Everything in a robot's turning head stands on one base. Datum: the pan axis; places are (side, ahead) in mm.

- Below: the neck, 38 mm across, ends 2 mm under the base. Its 17.5 mm spindle passes through.
- On top, at the axis: a 37 mm bearing housing with three M3 threads on a 30.5 mm circle, one of them straight behind the axis. The lower bearing's outer ring, 18 to 24 mm in diameter, rests on the base.
- Pan servo: M2.5 at (±14, 26) and (±14, 64).
- Drum, 104 mm across, centred 30 ahead: 2.9 mm tapping screws at (±26.1, 67.3) and (±37.3, 3.9). Its lid: (±36, 30).
- Side boxes, out to 100 and from 27 ahead to 35 behind: tapping screws at (±93, 8), (±93, −28), (±24, −28).
- Two hubs: M3 at (±70, 4.5) and (±70, −19.5).
- Load: 0.5 kg beyond the head's own weight. 10 a year.

All the parts on top screw on from below, so a flat plate does the whole job without a bend. It is 3.04 mm 5052, laser cut. Its outline is that of the parts above: a 200 × 62 mm rectangle joined to a 104 mm circle.

The middle hole is 20 mm. It clears the spindle, and leaves a ledge 2 mm wide under the bearing's outer ring without touching the inner one. The plate therefore closes the housing as well.

Only 2 mm remain above the neck, so a 3 mm cap head there would rub. The three housing screws are countersunk from below, which 3 mm of plate allows for M3.

The other holes are plain: sixteen of 3.4 mm for drum, lid, boxes and hubs, and four of 2.9 mm for the servo. Powder coated, the plate forms the head's visible underside.

The part in FreeCAD (millimetres):

```python
"""Head plate. The pan axis is z, ahead is -y, and the top face lies at z = 0."""

import math
import FreeCAD as App
import Part
from FreeCAD import Vector


def sin(degrees):
    return math.sin(math.radians(degrees))


def cos(degrees):
    return math.cos(math.radians(degrees))


def both(points):
    """The points and their mirror images about x = 0."""
    return [(side * x, y) for side in (1, -1) for x, y in points]


def ring(count, diameter, start=0):
    return [(diameter / 2 * cos(start + k * 360 / count), diameter / 2 * sin(start + k * 360 / count)) for k in range(count)]


SHEET = 3.04
CLEAR = {2: 2.4, 2.5: 2.9, 3: 3.4, 4: 4.5, 5: 5.5, 6: 6.6, 8: 9}
DRUM_D = 104
DRUM_Y = -30
DOME_POSTS = both([(36, 0)])
DRUM_SCREWS = both([(45.5 * sin(a), DRUM_Y - 45.5 * cos(a)) for a in (35, 125)])
BOX_X = 100
BOX_Y = (-27, 35)
BOX_SCREWS = [(93, -8), (93, 28), (24, 28)]
PAN_HOUSING_SCREWS = ring(3, 30.5, 90)
PAN_MODULE = 1
PAN_TEETH = 32
PAN_CENTRES = PAN_MODULE * PAN_TEETH
PAN_SERVO_SCREWS = both([(14, 6), (14, -32)])
HEAD_HUB_AT = (70, 7.5)
HEAD_HUB_THREADS = ring(2, 24, 90)


def sunk(places, size, depth):
    """Countersunk for ISO 10642."""
    r, sink = CLEAR[size] / 2, 2.24 * size
    hole = turned([(0, -1), (sink / 2, -1), (sink / 2, 0), (r, sink / 2 - r), (r, depth + 0.5), (0, depth + 0.5)])
    return [hole.translated(at) for at in places]


def turned(outline):
    """A solid of revolution about z from its half section, (radius, z)."""
    points = [Vector(r, 0, z) for r, z in outline]
    face = Part.Face(Part.makePolygon(points + points[:1]))
    return face.revolve(Vector(0, 0, 0), Vector(0, 0, 1), 360)


def circles(points, d):
    """Round holes through the sheet."""
    return [Part.makeCylinder(d / 2, SHEET + 2, Vector(x, y, -SHEET - 1)) for x, y in points]


HEAD_HUB_SCREWS = both([(HEAD_HUB_AT[0], HEAD_HUB_AT[1] + y) for _, y in HEAD_HUB_THREADS])
DOME_SCREWS = [(x, DRUM_Y + y) for x, y in DOME_POSTS]
HEAD_PLATE_HOLES = sunk([Vector(x, y, -SHEET) for x, y in PAN_HOUSING_SCREWS], 3, SHEET)

box = Part.makeBox(2 * BOX_X, BOX_Y[1] - BOX_Y[0], SHEET, Vector(-BOX_X, BOX_Y[0], -SHEET))
corners = [e for e in box.Edges if abs(e.Vertexes[0].Z - e.Vertexes[1].Z) > SHEET / 2]
box = box.makeFillet(1.5, corners)

# The seam of the drum is turned to +y, inside the box
drum = Part.makeCylinder(DRUM_D / 2, SHEET, Vector(0, DRUM_Y, -SHEET))
drum.rotate(Vector(0, DRUM_Y, 0), Vector(0, 0, 1), 90)
plate = box.fuse(drum).removeSplitter()

holes = circles([(0, 0)], 20)
holes += circles(DRUM_SCREWS + DOME_SCREWS + both(BOX_SCREWS) + HEAD_HUB_SCREWS, CLEAR[3])
holes += circles([(x, y - PAN_CENTRES) for x, y in PAN_SERVO_SCREWS], CLEAR[2.5])
plate = plate.cut(holes + HEAD_PLATE_HOLES)

result = plate
Part.show(result)
```
